- Four of these stand in the corners of a sheet-metal control box and carry its lid. They also set how far the lid's seal is squeezed.
- Datum: top of the box's floor. The box's rim is at 83.5 mm. The lid's underside must stop 2 mm above the rim, on a foam seal 3 mm thick.
- Below: an M4 countersunk screw reaches 7.5 mm up through the floor.
- Above: an M4 screw reaches 7 mm down through the lid.
- Each post's axis is 5.5 mm from the inner faces of two walls.
- Load: a hand striking a stop button on the lid, say 200 N on one post.
- Dry inside, humid when opened.
- 200 a year.

Length is the one size that matters here: 83.5 + 2 = 85.5 mm. The lid then lands on metal, and the foam is always squeezed from 3 to 2 mm, however hard someone tightens the screws.

I turn the post from 8 mm 6061 bar, faced at both ends so that its length is true. Its radius of 4 mm leaves 1.5 mm to each wall, enough to clear the box's folds, and 2 mm of metal round an M4 thread. A 200 N blow on the 38 mm² left beside the thread is only about 5 MPa, so strength asks for nothing more.

Both ends are tapped M4, 10 mm deep. The screws reach in 7.5 and 7 mm, so neither can bottom before it clamps. The two ends are alike, and a fitter can't put the post in upside down. The middle stays solid, which saves drilling 85 mm deep. The aluminium is anodised.

CAD program (build123d, mm):

```python
"""Box post."""

from functools import cache
from build123d import *

PANEL_T = 1.5
DECK_Z = 262
LID_T = 3
LID_Z = 352
BOX_POST_D = 8
BOX_POST_THREAD = 10
BOX_POST_L = LID_Z - LID_T - DECK_Z - PANEL_T
PITCH = {3: 0.5, 4: 0.7, 5: 0.8, 6: 1, 8: 1.25, 10: 1.5, 12: 1.75}
ABOVE, BELOW = (Align.CENTER, Align.CENTER, Align.MIN), (Align.CENTER, Align.CENTER, Align.MAX)


def facing(at, way, across=None):
    """A place whose z points along way."""
    return Location(Plane(origin=at, x_dir=across or ((0, 1, 0) if abs(Vector(way).X) > 0.9 else (1, 0, 0)), z_dir=way))


def drill(places, d, deep):
    """Flat-ended holes that go down from each place."""
    with Locations(*places):
        Cylinder(d / 2, deep, align=BELOW, mode=Mode.SUBTRACT)


def twist_drill(places, d, deep):
    """Blind holes that end in the drill's point."""
    drill(places, d, deep)
    with Locations(*places), Locations((0, 0, -deep)):
        Cone(0, d / 2, 0.3 * d, align=BELOW, mode=Mode.SUBTRACT)


def tap(places, m, deep):
    """Blind tapped holes: the thread, and the drilled hole with its point beyond it."""
    drill(places, m, deep)
    twist_drill(places, tap_drill(m), drilled_depth(m, deep))


def tap_drill(m):
    return round(m - PITCH[m] + 0.01, 1)


def drilled_depth(m, deep):
    return deep + 2 * PITCH[m]


@cache
def make_box_post():
    with BuildPart() as post:
        Cylinder(BOX_POST_D / 2, BOX_POST_L, align=ABOVE)
        tap([(0, 0, BOX_POST_L), facing((0, 0, 0), (0, 0, -1))], 4, BOX_POST_THREAD)
    return post.part


result = make_box_post()
```
